One phase, 50 A continuous at 400 V, has to get from the breaker to an upright busbar. Design that conductor; we need 200 a year.

Datum: the M5 feed bolt's axis on the busbar's rear face; x right, y rearward, z up. The busbar is 15 mm wide. The breaker's terminal takes an M8 screw from the rear, on a face at x = 72.7, y = 147.5, z = 28.5. It sits in a recess 17 mm wide, open below, whose top is 11 mm above the screw.

An earthed plate lies overhead as far as y = 117.5; its lips come down to z = 25.5. Just behind it, at y = 119.5 to 123.5 and x = 53.7 to 91.7, a tongue of the breaker's earthed steel bracket comes down to z = 22.5. Wiring runs below z = 0. The neighbouring phases run alongside, 25 mm away centre to centre at the breaker. Fitters work here with the head open, so bare metal should be kept to the joints. Air around it may reach 60 °C.

Stiff copper keeps its distance from earthed metal and other phases without ties, where a 50 A cable would need two lugs and a bend in little room. The bar is 3 mm copper, laser cut with two bends, then tinned and coated with epoxy except at the joints.

It is 15 mm wide to match the busbar and enter the 17 mm recess. The section of 45 mm2 carries 50 A at 1.1 A/mm2. At the 9 mm terminal hole 18 mm2 remains, for a short way under the screw.

From the feed bolt a tab rises to a flat run at z = 11.5 to 14.5, which is 11 mm under the plate's lips, 8 mm under the bracket's tongue and clear of the wiring. The sideways step of 72.7 mm is cut at 45 degrees in the flat, so it needs no bend. Near the breaker 10 mm stays between phases. There a second tab turns up to the terminal and ends 1 mm below the recess's top.

The part in build123d (millimetres):

```python
"""L2 feed bar."""

from itertools import pairwise
from build123d import *

SHEET = 1.5
CLEAR = {3: 3.4, 4: 4.5, 5: 5.5, 6: 6.6, 8: 9}  # ISO 273 medium
TIER_H = 155
BAND_H = 10
PANEL_H = TIER_H - BAND_H
MID_Z = PANEL_H / 2
SLOTS, SLOT_PITCH = 6, 50.8
SLOT_X = [(k - (SLOTS - 1) / 2) * SLOT_PITCH for k in range(SLOTS)]
FRONT_Y = 38
CARD_X = 10.5
CARD_Y = 4
CARD_L = 220
CARD_T = 1.6
CARD_MID = CARD_X + CARD_T / 2
END_PLAY = 0.5
SOCKET_H = 15.5
SOCKET_DEPTH = 8.5
BUS_T = 2
BUS_Y = FRONT_Y + CARD_Y + CARD_L + END_PLAY + SOCKET_H - SOCKET_DEPTH
GAP_X = [x + CARD_MID - SLOT_PITCH / 2 for x in SLOT_X]  # the free strip to the left of each socket
BAR_W = 15
BAR_T = 3
BAR_END = 10
RISER_H = 78
BAR_TERMINAL = (11, 12)
LINES = {"N": "blue", "L1": "brown", "L2": "black", "L3": "grey", "PE": "green-yellow"}  # from left to right
BAR_X = GAP_X[1:]
BAR_Y = BUS_Y + BUS_T + BAR_TERMINAL[1]
BREAKER = (75, 130, 60)
BREAKER_AT = (84, 80)
BREAKER_Y = 470
POLE_PITCH = 25
POLE_SPAN = 112
POLE_SEAT = 24
POLE_X = {line: BREAKER_AT[0] + k * POLE_PITCH for k, line in enumerate(("L1", "L2", "L3"), start=-1)}
POLE_Y = BREAKER_Y - BREAKER[2] + POLE_SEAT
FEED_Z, FEED_RISE, FEED_LEAD = MID_Z - TIER_H + RISER_H, 11.5, 20  # the feed bolts, and the feed bars' way from them


def bent(*points, t=SHEET):
    """The section of a bent sheet: one face runs through the points, and the metal lies on its left."""
    near = [Vector(p) for p in points]
    ways = [(b - a).normalized() for a, b in pairwise(near)]
    lefts = [Vector(-way.Y, way.X) for way in ways]
    mitres = [lefts[0], *((a + b) / (1 + a.dot(b)) for a, b in pairwise(lefts)), lefts[-1]]
    far = [p + mitre * t for p, mitre in zip(near, mitres)]
    with BuildSketch(mode=Mode.PRIVATE) as section:
        Polygon(*near, *reversed(far), align=None)
        for p, q, (a, b) in zip(near[1:], far[1:], pairwise(ways)):
            outer, inner = (p, q) if a.cross(b).Z > 0 else (q, p)
            fillet(section.vertices().sort_by_distance(inner)[0], t)
            fillet(section.vertices().sort_by_distance(outer)[0], 2 * t)
    return section.sketch


def feed_reach(line):
    """From a busbar's feed bolt to its pole of the breaker."""
    return POLE_X[line] - BAR_X[list(LINES).index(line)], POLE_Y - BAR_Y - BAR_T, BREAKER_AT[1] - POLE_SPAN / 2 - FEED_Z


line = "L2"

jog, run, rise = feed_reach(line)
edge, stub = BAR_W / 2, FEED_LEAD / 2
with BuildPart() as bar:
    way = bent((edge, stub), (edge, FEED_LEAD), (edge + jog, FEED_LEAD + jog), (edge + jog, run - stub), t=BAR_W)
    extrude(Plane.XY.offset(FEED_RISE) * way, BAR_T)
    front_tab = bent((BAR_T, -edge), (BAR_T, FEED_RISE), (stub, FEED_RISE), t=BAR_T)
    extrude(Plane.YZ * front_tab, edge, both=True)
    rear_tab = bent((run - stub, FEED_RISE), (run + BAR_T, FEED_RISE), (run + BAR_T, rise + BAR_END), t=BAR_T)
    extrude(Plane.YZ.offset(jog) * rear_tab, edge, both=True)
    with Locations(Plane.XZ):
        Hole(CLEAR[5] / 2)
        with Locations((jog, rise)):
            Hole(CLEAR[8] / 2)

result = bar.part
```
